This part backs up the high-pressure seal of a 20 mm pump plunger and collects what leaks past it. The datum is the rear face of the manifold, whose bore there is 28 mm wide and 19.5 mm deep. A 20 × 28 × 6 mm seal fills its far end and pushes back with 5.2 kN at 172 bar. Leakage must reach a 4 mm drilling in the bore's wall, 7 mm in, and return to the inlet at up to 4 bar. The crankcase's flat aluminium face is 6 mm behind the datum, with a 30 mm well in it, chamfered 0.2 mm at its edge, and a slot 14 mm wide cutting the well's lower edge. The pump has three such plungers side by side, 34 mm apart, each with its own well and seal case. A 20 × 26 × 5 mm lip seal, facing forward, must also be held; it goes in from the rear, where a retainer ends 9.2 mm behind the datum. The manifold must seat on its own bosses. Annual need: 24,000.

The 5.2 kN has to end on aluminium, so a collar of 33.5 mm bears on the crankcase around the well. Less the slot and the well's chamfer, that leaves about 133 mm², or 39 MPa. The collar is 5.9 mm thick in a 6 mm gap, so the manifold closes on its bosses and not on this part.

It is turned from C360 brass bar in two chuckings. Brass resists water and is kind to the plunger if they touch. The throat behind the high-pressure seal is 20.4 mm; 0.2 mm a side gives the seal little gap to creep into. Behind it the bore widens to 21.5 mm.

Two 2 mm holes, drilled in a jig, lead leakage to a groove round the outside, so the case works at any angle to the drilling. A 25 × 2 O-ring behind the groove, squeezed 25 %, keeps the water in. The rear pocket, 26 mm wide and 5.5 mm deep, takes the second seal.

The part in FreeCAD (millimetres):

```python
"""Seal case."""

import FreeCAD as App
import Part
from FreeCAD import Vector

FRONT = 132
WELL_D = 30
GLAND_D = 28
GLAND_L = 13
LP_D = 26
LP_W = 5
GLAND_COLLAR = 33.5
GLAND_SPIGOT = 3
THROAT_D = 20.4
GLAND_RING = (25, 1.3, 4)
GLAND_RETURN = (25, 5.5, 8.5)
SEAL_ROOM = 0.5
GLAND_PLAY = 0.1
HEAD_BACK = 138


def groove(d, z0, z1, outside):
    return [(outside / 2, z0), (d / 2, z0), (d / 2, z1), (outside / 2, z1)]


GLAND_BACK = FRONT - HEAD_BACK - GLAND_SPIGOT
GLAND_BORE = [(THROAT_D / 2, GLAND_L), (THROAT_D / 2, GLAND_L - 3), (10.75, GLAND_L - 3.55), (10.75, GLAND_BACK + LP_W + SEAL_ROOM), (LP_D / 2, GLAND_BACK + LP_W + SEAL_ROOM),
              (LP_D / 2, GLAND_BACK + 0.8), (LP_D / 2 + 0.4, GLAND_BACK)]
GLAND_OUTSIDE = [(WELL_D / 2 - 0.6, GLAND_BACK), (WELL_D / 2 - 0.03, GLAND_BACK + 1), (WELL_D / 2 - 0.03, FRONT - HEAD_BACK), (GLAND_COLLAR / 2, FRONT - HEAD_BACK), (GLAND_COLLAR / 2, -GLAND_PLAY), (GLAND_D / 2 - 0.03, -GLAND_PLAY),
                 *groove(*GLAND_RING, GLAND_D - 0.06), *groove(*GLAND_RETURN, GLAND_D - 0.06), (GLAND_D / 2 - 0.03, GLAND_L - 0.3), (GLAND_D / 2 - 0.33, GLAND_L)]

cross_hole = Part.makeCylinder(
    1,
    GLAND_COLLAR,
    Vector(0, -GLAND_COLLAR / 2, sum(GLAND_RETURN[1:]) / 2),
    Vector(0, 1, 0),
)

points = [Vector(r, 0, z) for r, z in GLAND_BORE + GLAND_OUTSIDE]
profile = Part.Face(Part.makePolygon(points + points[:1]))

result = profile.revolve(Vector(0, 0, 0), Vector(0, 0, 1), 360).cut(cross_hole)
Part.show(result)
```
